Inside a robot's forearm, the innermost of three concentric shafts brings up to 35 Nm at 3000 rpm to a mitre gear, and must pull apart lengthwise when the wrist is removed. Measured from the gear's apex: the gear has a 20 mm bore with a 6 mm keyway and occupies 20 to 45; needle bearings of 20 mm bore without inner rings, inside a tube of 25 mm bore, lie at 56 to 76 and 551 to 571; an oil seal's lip runs on the shaft in front of the first, at 51.5 to 55.5; a circlip for a 20 mm shaft stands just behind the second, at 572; and a female spline, module 1 with 18 teeth, takes the end from 588 to 608. The fitter can't see that spline as it engages, and 400 shafts are needed a year.

Both bearings and the gear want 20 mm, so the shaft is a plain solid bar of that size, 588 mm long, turned from C55E. The needle rollers run on the bar itself, and would wear grooves into soft steel. Both tracks, at 51 to 76 and 551 to 571, are therefore induction-hardened to 58 HRC and ground to 20 h6; the first carries the seal's lip too. The commoner C45 is sure of only 55 HRC. The circlip's groove lies 1 mm behind the second track, so it is ground in after hardening, lest its edges crack in the quench.

A keyway, 18 mm long and 3.5 deep, drives the gear. At the other end a 20 mm spline is hobbed into the bar itself, so nothing larger than 20 mm has to pass the needle bearings. The hob needs room to run out: a groove 11 mm wide with a 15.4 mm root. That is the weakest section, and 35 Nm stresses it to 49 MPa in torsion. The circlip's groove follows behind it.

The spline's teeth end in 60° points about 1.3 mm long, left by Vs cut 3 mm deep between them, which turn the shaft into mesh when it is pushed home blind.

Between the bearings 475 mm hang free. Such a bar whirls at around 10,000 rpm, well above the 3000 it runs at.

The model, in CadQuery:

```python
"""A5 shaft."""

import math
import cadquery as cq

KEY_W = 6
KEY_L = 18
KEY_SUNK = 3.5
SHAFT_LEAD = 0.3
END_PLAY = 0.1
INNER_D = 20
THRUST = (20, 30, 1)  # bore, outside, width
SMALL_MITRE = {"front": 20, "back": 45}  # from the apex
SMALL_MITRE_KEY = SMALL_MITRE["back"] - KEY_L / 2 - 2
SPLIT, SPLINE_L, SPLINE_RELIEF, SPLINE_PLAY, SPLINE_LEAD, TOOTH_POINT = 609, 20, 11, 0.02, 0.5, (3, 60)  # depth and angle of the V between two teeth
MUFFS = {"A5": {"gap": 1, "front": 1}, "A6": {"gap": 38, "front": 38}}  # the arm's shaft ends gap behind the split, and the wrist's front before it
SHAFT_CLIP, SHAFT_CLIP_AT = (19, 25, 1.2), MUFFS["A6"]["gap"] - THRUST[2] - END_PLAY  # DIN 471 20; with a washer, it holds the wrist's A5 shaft and its A6 tube together
A5_SHAFT = (INNER_D, SMALL_MITRE["front"], SPLIT - MUFFS["A5"]["front"])  # diameter, start and end


def polar(r, angle):
    return r * math.cos(math.radians(angle)), r * math.sin(math.radians(angle))


def ring_groove(root, z0, z1):
    return cq.Workplane("XY", origin=(0, 0, z0)).circle(root).circle(root / 2).extrude(z1 - z0)


def keyway(d, z):
    return cq.Workplane("YZ", origin=(d / 2 - KEY_SUNK, 0, z)).slot2D(KEY_L, KEY_W, 90).extrude(KEY_W)


def spline_outline(d, play):
    teeth = d - 2
    gap = tooth_gap(1, teeth, play)
    points = []
    for k in range(teeth):
        c, s = polar(1, (k + 0.5) * 360 / teeth)
        points += [((teeth / 2 + v) * c - u * s, (teeth / 2 + v) * s + u * c) for u, v in gap[4:] + gap[:4]]
    return points


def shaft_grooves(d):
    """Root, from and to, behind the splined end: the hob's run-out, and on the wrist's solid shaft the circlip's groove."""
    clip = MUFFS["A5"]["gap"] - SHAFT_CLIP_AT
    return [(d - 4.6, -SPLINE_L - SPLINE_RELIEF, -SPLINE_L), (SHAFT_CLIP[0], clip - 0.1, clip + SHAFT_CLIP[2])]


def point_teeth(end, teeth, inner, outer):
    """A V between each two teeth, across the end of a spline from radius inner to outer; it begins in a cone."""
    deep, angle = TOOTH_POINT
    half = (deep + 0.2) * math.tan(math.radians(angle / 2))
    cone = cq.Workplane("YZ").polyline([(0, -deep), (half, 0.2), (0, 0.2)]).close().revolve(180, (0, 0, 0), (0, 1, 0))
    vee = (
        cq.Workplane("YZ")
        .polyline([(0, -deep), (half, 0.2), (-half, 0.2)])
        .close()
        .extrude(outer - inner)
        .union(cone)
        .val()
    )
    return (
        cq.Workplane("XY", origin=(0, 0, end))
        .polarArray(inner, 180 / teeth, 360, teeth)
        .eachpoint(lambda place: vee.moved(place), useLocalCoordinates=True)
    )


def tooth_gap(module, teeth, backlash):
    """The gap between two involute teeth, as (across, above the pitch circle)."""
    pitch = module * teeth / 2
    base = pitch * math.cos(math.radians(20))
    involute = lambda r: math.tan(a := math.acos(min(base / r, 1))) - a
    radii = [pitch + module * k for k in (-1.25, -0.4, 0.4, 1.2)]
    flank = [polar(r, math.degrees((math.pi * module / 4 + backlash) / pitch + involute(r) - involute(pitch))) for r in radii]
    return [(y, x - pitch) for x, y in flank] + [(-y, x - pitch) for x, y in flank[::-1]]


# Of C55E; the needles' tracks, at 51 to 76 and 551 to 571, are induction-hardened to 58 HRC and ground to h6
d, start, end = A5_SHAFT

part = (
    cq.Workplane("XY", origin=(0, 0, start))
    .circle(d / 2)
    .extrude(end - start)
    .faces("<Z").edges().chamfer(SHAFT_LEAD)
    .faces(">Z").edges().chamfer(SPLINE_LEAD)
)
for root, z0, z1 in shaft_grooves(d):
    part = part.cut(ring_groove(root, end + z0, end + z1))

tooth_gaps = (
    cq.Workplane("XY", origin=(0, 0, end - SPLINE_L - 1))
    .circle(d / 2 + 1)
    .polyline(spline_outline(d, SPLINE_PLAY))
    .close()
    .extrude(SPLINE_L + 1)
)
part = part.cut(tooth_gaps)
part = part.cut(point_teeth(end, d - 2, d / 2 - 1, d / 2 + 2))
part = part.cut(keyway(d, SMALL_MITRE_KEY))

result = part
```
